The two free nose wheels of a pipe crawler share one 15 mm axle, which turns inside this beam. Its datum is the axle's centre, midway between the wheels. At each end a bearing housing seats 72 mm from the middle: a 50 mm flange, a 28 mm spigot 6 mm long, and four clearance holes for M4 on a 42 mm circle, with screws reaching 8 mm in.

A vertical leg, 30 mm wide, stands behind the beam with its face 17 mm from the axle's centre. It has two holes for M5 screws, 8 mm either side of the middle, which reach 8 mm past that face. An arm 30 mm wide, screwed under the leg's end, reaches forward beneath the beam, with its top 21 mm below the axle's centre. One wheel, 96 mm out, can catch with 620 N, driving forward or in reverse. Water and grit get everywhere; 60 a year.

Both bearing seats must share one axis, so I turn the beam from 6061 bar and bore it from both ends. It is 144 mm long. The 17 mm bore clears the axle by 1 mm all round, and each end has a 28.1 mm recess, 7 deep, for the housing's spigot.

The ends are 50 mm flanges, 12 thick, which take the M4 threads. Between them the beam is waisted to 40 mm to save weight and to pass 1 mm above the arm.

The leg lies in a milled flat, 17 mm from the centre and 30.5 wide, so its shoulders keep the beam square to the leg. Reverse is the harder case: a caught wheel pulls the beam off the leg, it pivots on the leg's far edge, and the M5 screw nearer the wheel sees 620 x (96 + 15) x 23 / (23² + 7²) = 2.74 kN, with the two screws 23 and 7 mm from that edge. There is 8.5 mm of aluminium for its thread, and the screw ends 0.5 mm short of the bore, clear of the turning axle.

The part in build123d (millimetres):

```python
"""Axle beam. Along z, about the axle's centre; the leg lies in the flat on +x."""

from math import cos, radians, sin, tan
from build123d import *

X = Vector(1, 0, 0)
Z = Vector(0, 0, 1)
SIDES = (-1, 1)
DOWN = (Align.CENTER, Align.CENTER, Align.MAX)
PITCH = {3: 0.5, 4: 0.7, 5: 0.8, 6: 1, 8: 1.25, 10: 1.5}
HALF = 72
HEAD_AXLE = 2085.5
HOUSING_D = 50
HOUSING_SPIGOT = (28, 6)
HOUSING_PCD = 42
GUIDE_T = 12
GUIDE_GROOVE = (30.5, 1.5)
ANODE_X = 1926
COWL_POST = 100
COWL_PLATE_T = 4
COWL_L = COWL_POST + COWL_PLATE_T
COWL_END = ANODE_X + COWL_L
GUIDE_GAP = 12
LEG_X = COWL_END + GUIDE_GAP + GUIDE_T - GUIDE_GROOVE[1]
LEG_T = 16
LEG_BOLTS = 16
BEAM_D, BEAM_BORE, BEAM_FLANGE = 40, 17, 12
BEAM_FLAT = HEAD_AXLE - LEG_X - LEG_T


def spot(point, way=Z, across=None):
    """A place whose z points along way, and whose x along across."""
    return Plane(origin=point, z_dir=way, x_dir=across).location


def circle_of(count, diameter, start=0):
    return [(diameter / 2 * cos(radians(start + k * 360 / count)), diameter / 2 * sin(radians(start + k * 360 / count))) for k in range(count)]


def tap_drill_depth(d, depth):
    return depth + 1.5 * PITCH[d] + 0.1


def tapped(d, depth):
    """A blind tapped hole down from each current place, with the tap drill's run-out and point."""
    core = (d - PITCH[d]) / 2
    drilled = tap_drill_depth(d, depth)
    Cylinder(d / 2, depth, align=DOWN, mode=Mode.SUBTRACT)
    Cylinder(core, drilled, align=DOWN, mode=Mode.SUBTRACT)
    with Locations((0, 0, -drilled)):
        Cone(0, core, core * tan(radians(20)), align=DOWN, mode=Mode.SUBTRACT)


def half_section(*points):
    """The profile of a round piece about z, from (diameter, z) corners."""
    with BuildSketch(Plane.XZ) as profile:
        with BuildLine():
            Polyline(*[(d / 2, z) for d, z in points], close=True)
        make_face()
    return profile.sketch


spigot, depth = HOUSING_SPIGOT[0] + 0.1, HOUSING_SPIGOT[1] + 1
right = (BEAM_D, HALF - BEAM_FLANGE), (HOUSING_D, HALF - BEAM_FLANGE), (HOUSING_D, HALF - 0.5), (HOUSING_D - 1, HALF), (spigot + 1, HALF), (spigot, HALF - 0.5), (spigot, HALF - depth), (BEAM_BORE, HALF - depth)
with BuildPart() as beam:
    revolve(half_section(*right, *[(d, -z) for d, z in right[::-1]]), Axis.Z)
    with Locations(*[spot((x, y, s * HALF), s * Z) for s in SIDES for x, y in circle_of(4, HOUSING_PCD, 45)]):
        tapped(4, 9.2)
    with Locations((BEAM_FLAT, 0, 0)):
        Box(BEAM_D, BEAM_D, GUIDE_GROOVE[0], align=(Align.MIN, Align.CENTER, Align.CENTER), mode=Mode.SUBTRACT)
    with Locations(*[spot((0, 0, s * LEG_BOLTS / 2), -X) for s in SIDES]):
        Cylinder(2.5, BEAM_D, align=DOWN, mode=Mode.SUBTRACT)  # M5

result = beam.part
```
